- Closes the top of a bed leg and takes the pull of the wire rope that lifts that corner.
- Datum: the leg's axis. The leg is box tube, 32 x 24 mm outside, with a 2 mm wall.
- The rope pulls down on a line 24 mm from the axis, in the direction of the leg's 24 mm side. It ends in a stop with a 12 mm head and an 8 mm shank, 7.5 mm long, which has to be seated all round.
- Between leg and rope stands the post's wall, 14 to 16 mm from the axis, with an upright slot 14 mm wide. The part slides along this slot, and meets its lower end when the bed end is carried.
- The rope end must pass a 22 mm hole centred on the rope's line.
- A plastic cap is held on top by an M5 x 10 screw on the axis, through 2 mm of cap.
- Rope pull: up to 1,600 N.
- Needed: 8,000 a year, four per bed.

The rope hangs outside the post, so the plate has to reach out through the slot and work in bending. I cut it from 8 mm S355 by laser. The body, 30 x 22 mm, sits 1 mm inside the leg's outline, which leaves a ledge for the weld. A 12 mm tongue runs in the 14 mm slot and ends in a 17 mm round eye with an 8.5 mm hole, which passes the 22 mm opening.

The rope pulls 13 mm from the body's edge: 1,600 x 13 = 20.8 N·m on a 12 x 8 mm section, or 162 MPa of 355. The thickness also houses the whole 7.5 mm shank of the rope's stop, and gives the cap screw 8 mm of M5 thread. Small 1 mm radii ease the corners where the tongue meets the body and the eye. The thread is drilled and tapped after cutting, and masked when the leg is coated.

The part in FreeCAD (millimetres):

```python
"""Anchor plate."""

from math import isclose, sqrt
import FreeCAD as App
import Part
from FreeCAD import Vector

POST_Y = 422
ANCHOR = (30, 22, 8)
TONGUE = 12
EYE_R = 8.5
CAP_THREAD = 5
CABLE_Y = (23, 398)
CABLE_HOLE = 8.5

EYE_Y = CABLE_Y[1] - POST_Y
NECK_Y = EYE_Y + sqrt(EYE_R**2 - (TONGUE / 2) ** 2)  # where the tongue's sides meet the eye
BOTTOM = -ANCHOR[2] / 2


def upright_edges(shape):
    return [e for e in shape.Edges if abs(e.tangentAt(e.FirstParameter).z) > 0.999]


# Welded on top of the leg and dressed flush; the rope hangs by its end stop in the tongue's eye
top_left = Vector(-TONGUE / 2, 0, BOTTOM)
neck_left = Vector(-TONGUE / 2, NECK_Y, BOTTOM)
eye_end = Vector(0, EYE_Y - EYE_R, BOTTOM)
neck_right = Vector(TONGUE / 2, NECK_Y, BOTTOM)
top_right = Vector(TONGUE / 2, 0, BOTTOM)
outline = Part.Wire([
    Part.LineSegment(top_left, neck_left).toShape(),
    Part.Arc(neck_left, eye_end, neck_right).toShape(),
    Part.LineSegment(neck_right, top_right).toShape(),
    Part.LineSegment(top_right, top_left).toShape(),
])
tongue = Part.Face(outline).extrude(Vector(0, 0, ANCHOR[2]))

plate = Part.makeBox(*ANCHOR, Vector(-ANCHOR[0] / 2, -ANCHOR[1] / 2, BOTTOM))
plate = plate.makeFillet(3, upright_edges(plate))

result = plate.fuse(tongue).removeSplitter()
result = result.makeFillet(
    1,
    [e for e in upright_edges(result) if isclose(abs(e.CenterOfMass.x), TONGUE / 2, abs_tol=1e-4)],
)
for y, diameter in ((EYE_Y, CABLE_HOLE), (0, CAP_THREAD)):
    result = result.cut(Part.makeCylinder(diameter / 2, ANCHOR[2] + 2, Vector(0, y, BOTTOM - 1)))

Part.show(result)
```
